At the front end of a catapult rail, a 3 mm braided polyethylene line turns back through 180° on this sheave. From the axle's centre as datum, the line arrives 70 mm above and leaves 70 mm below. It pulls with 1,120 N on each side, so the axle feels 2,240 N, and it runs at 23 m/s in a normal shot and 28 m/s in the fastest. At the end of a shot it stops within 0.1 m, and stays taut. The sheave turns on one sealed 6202 bearing, 35 mm outside and 11 mm wide, whose middle lies in the line's plane. Two fixed guards stand 8 mm to either side of that plane, and pins across them leave a radius of 75 mm free. From 45 mm above the axle upward there are neither guards nor pins: there the sheave runs through a slot 17 mm wide in the rail's head, whose top lies 65 mm above the axle. Dust and rain get in. Forty a year.

A slack line must not jump out, and a fast one must not wear the groove. I turn the sheave from a slug of aluminium 6061-T6, with a smooth groove. During the shot it turns with the line, so the two hardly rub. When the line stops, though, the sheave spins on and rubs off its energy in the groove, roughly 90 J and after the fastest shot 130 J. Bare aluminium would wear there, the more so with dust in the braid, so I have the sheave hard-anodised, 0.03 mm thick, with the bearing's bore masked.

Sharp edges at the groove's mouth can cut the line when it is flung against them. I round both to 1 mm, which leaves 4 mm of the rim flat on each side, and have them polished before the sheave is anodised.

The groove's round bottom is centred on the 70 mm radius. It is 4 mm wide for the 3 mm line and lies 6 mm below the rim. The rim's radius is 74 mm and the width 14 mm, which leaves 1 mm to the pins and to each guard, too little for the line to slip through. The slot leaves 1.5 mm on each side, which is also too little. Above the slot nothing holds a slack line down, so look that it lies in the groove before it is tightened.

The bearing goes into a 34.98 mm bore, 12.5 mm deep, against a 1.5 mm lip; that depth puts its middle in the line's plane. I leave the disc solid, about 0.6 kg. At 23 m/s it stores roughly 90 J, a small price for having no webs to machine.

The model, in OpenSCAD:

```openscad
// Tip sheave, drawn with its axle upright: the axle is the z axis, the line's plane is z = 0, and the bearing goes in from above.

$fn = 360;

TIP_PITCH_R = 70;
SHEAVE_W = 14;
GROOVE_R = 2;
SHEAVE_RIM = 4;
MOUTH_R = 1;  // rounds the groove's edges, which would cut a flung line; polished before anodising
BEARING_6202 = [15, 21.4, 35, 11];  // bore, inner ring, outside, width
SHEAVE_SEAT = [BEARING_6202[2] - 0.02, BEARING_6202[3] / 2 + SHEAVE_W / 2, 31];  // bore (N7, with retaining compound), its depth, bore of the shoulder
pitch_r = TIP_PITCH_R;

bore = SHEAVE_SEAT[0];
depth = SHEAVE_SEAT[1];
shoulder = SHEAVE_SEAT[2];
rim = pitch_r + SHEAVE_RIM;
half = SHEAVE_W / 2;

// Points of an arc about c, from angle a to angle b in n steps
function arc(c, r, a, b, n) =
    [for (i = [0:n]) let (t = a + (b - a) * i / n) c + r * [cos(t), sin(t)]];

module section() {
    polygon(concat(
        [
            [rim, half],
            [bore / 2 + 0.5, half],
            [bore / 2, half - 0.5],
            [bore / 2, half - depth],
            [shoulder / 2, half - depth],
            [shoulder / 2, -half],
            [rim, -half]
        ],
        arc([rim - MOUTH_R, -GROOVE_R - MOUTH_R], MOUTH_R, 0, 90, 12),
        arc([pitch_r, 0], GROOVE_R, 270, 90, 24),
        arc([rim - MOUTH_R, GROOVE_R + MOUTH_R], MOUTH_R, -90, 0, 12)
    ));
}

rotate_extrude() section();
```
